- Job: keep water that drips through a vented cover off a control board and a contactor in an outdoor robot.
- Datum: middle of the board's four fixings, at the level of their pillar tops. x is forward, y sideways.
- Pillars: M3 threads at x ±50, y ±60.
- To be covered: the board, 110 (x) by 130 (y); the contactor, 38 across, centred at x 87, y −28, with feet reaching y −60.
- Above: the cover's underside, 5.4 mm up.
- Around: a 6.4 mm pillar at x −64; ledges at y ±79.
- Cables leave level: sideways, the highest 13 mm below the datum; forward, the highest less than 1 mm below it.
- Load: its own weight and vibration. It comes off for every service.
- Number: 5 a year.

Five a year, and little load, call for one sheet: 1.5 mm 5052 aluminium, laser-cut, bent twice, tumbled and anodised.

The top is 172 mm long. It runs from x −59, just short of the pillar at −64, to x 113, which is 7 mm past the contactor. The sides are bent down on lines that leave 142.5 mm inside, so the 130 mm board has about 6 mm of cover on each side.

The side lips hang 10 mm below the pillar tops. Water drips off outside the board, and the sideways cables still pass at least 3 mm below the edge. The ends stay flat and open, because the forward cables run less than 1 mm under the roof and a front lip would cut across them.

One way in for water remains. What runs off the roof's edges falls on the cables below, and as these are drawn level, it can creep along them to the board. So the wiring's designer is asked for a dip in each cable that leaves the roof: it must begin to fall while it is still under the roof, and fall at least 10 mm to a low point outside the board's outline, where the water drips off. The forward ones have 58 mm for this dip between the board and the roof's front end, but must be laid beside the contactor and its feet, so that they don't drip on it. The robot stays out of the wet until its cables hang so.

Sheet and low screw heads together take about 3.2 of the 5.4 mm under the cover. The four holes are 3.8 mm for M3, so that long pillars that lean a little still line up.

The model, in build123d:

```python
"""Drip roof.

Here x is sideways, y up and z forward. The origin is level with the pillar tops,
27 mm ahead of the middle of the board's fixings.
BOARD_X and ROOF_X are counted from the robot's middle.
"""

from build123d import *

SHEET_T, BEND_R = 1.5, 1.5
STRAP_HOLE = 3.8
BOARD_X = -163
BOARD_HOLES = (100, 120)
ROOF_X = -136
ROOF = (172, 144)
ROOF_LIP = 10


def four(x, y, at=(0, 0)):
    return [(at[0] + i * x, at[1] + j * y) for i, j in ((-1, -1), (1, -1), (1, 1), (-1, 1))]


BOARD_SCREWS = four(BOARD_HOLES[0] / 2, BOARD_HOLES[1] / 2, (BOARD_X, 0))
BELOW = (Align.CENTER, Align.CENTER, Align.MAX)


def facing(way, points):
    return Locations(*[Plane(p, z_dir=way).location for p in points])


def bore(d, depth):
    Cylinder(d / 2, depth, align=BELOW, mode=Mode.SUBTRACT)


def strip(line):
    """The section of a bent sheet about its middle line."""
    with BuildSketch() as section:
        with BuildLine():
            FilletPolyline(*line, radius=BEND_R + SHEET_T / 2)
        trace(line_width=SHEET_T)
    return section.sketch


HALF_T = SHEET_T / 2
ROOF_LINE = [(-ROOF[1] / 2, -ROOF_LIP), (-ROOF[1] / 2, HALF_T), (ROOF[1] / 2, HALF_T), (ROOF[1] / 2, -ROOF_LIP)]
ROOF_HOLES = [(y, x - ROOF_X) for x, y in BOARD_SCREWS]

with BuildPart() as roof:
    extrude(strip(ROOF_LINE), amount=ROOF[0] / 2, both=True)
    with facing((0, 1, 0), [(x, SHEET_T, z) for x, z in ROOF_HOLES]):
        bore(STRAP_HOLE, SHEET_T)

result = roof.part
```
